An overhung sprocket drives each track of a carton handler, and this part holds its shaft on the outside of the hull against a belt pull of 3.6 kN, 129 mm from the hull's face. From that face, the shaft's two taper roller bearings, 40 × 68 × 19 mm, have their cone backs 3 mm inside and 76 mm outside, a 50 × 68 × 8 mm seal follows the outer one, and the sprocket's hub begins at 89 mm. The wall has a 90.4 mm bore and four 11 mm holes on a 126 mm circle, behind which the gearmotor offers M10 threads; grit is thrown at the part, and 200 are needed a year.

Everything here is concentric, so it is turned from C45, with only the four screw holes drilled.

A 90 mm spigot, 4 mm long, centres it in the hull's bore. The 152 mm flange is 14 mm thick, and long M10 screws clamp flange, wall and gearmotor in one stack. An 88 mm barrel runs out to 86 mm, which leaves 3 mm to the turning hub.

Both bearing seats are 68 mm, bored 0.02 mm under size to grip the cups. Between them the bore narrows to 60 mm, and its two shoulders back the cups, so the bearings are set by pressing the cones toward each other. The outer seat runs on to take the seal as well.

Beside the flange the belt's pull bends the barrel with 3.6 kN × 115 mm = 414 N m. On a section modulus of 43,000 mm³ that is 10 MPa, which C45 bears easily. Alignment is a matter of stiffness: with a second moment of area of 1.9 million mm⁴, the barrel's 72 mm bend by at most 414 N m × 72 mm / (210 GPa × 1.9 million mm⁴), less than 0.1 mrad, so the two bearings stay well aligned.

The part in CadQuery (millimetres):

```python
"""Bearing housing."""

import cadquery as cq

CLEAR = {3: 3.4, 4: 4.5, 5: 5.5, 6: 6.6, 8: 9, 10: 11, 12: 13.5}
SEAT_GRIP = 0.01
HULL_T = 5
TRACK_MID = 129
DRIVE_PILOT, DRIVE_BOLTS, DRIVE_FLANGE = 90, 63, (76, 14)

HUB_START = -40
TAPER_BEARING = (40, 68, 19)
TAPER_AT = (-3, 57)

(flange, thick), seat, end = DRIVE_FLANGE, TAPER_BEARING[1] / 2 - SEAT_GRIP, TRACK_MID + HUB_START - 3
pilot, bottom, shoulder = DRIVE_PILOT / 2, 1 - HULL_T, TAPER_AT[0] + TAPER_BEARING[2]

housing = (
    cq.Workplane("XZ")
    .polyline([
        (pilot - 1, bottom), (pilot, bottom + 1), (pilot, 0),
        (flange - 1, 0), (flange, 1), (flange, thick - 1), (flange - 1, thick),
        (44, thick), (44, end - 1), (43, end),
        (seat + 1, end), (seat, end - 1), (seat, TAPER_AT[1]),
        (30, TAPER_AT[1]), (30, shoulder),
        (seat, shoulder), (seat, bottom + 1), (seat + 1, bottom),
    ])
    .close()
    .revolve(360, (0, 0, 0), (0, 1, 0))
)
bolts = cq.Workplane("XY").polarArray(DRIVE_BOLTS, 45, 360, 4).circle(CLEAR[10] / 2).extrude(thick)

result = housing.cut(bolts)
```
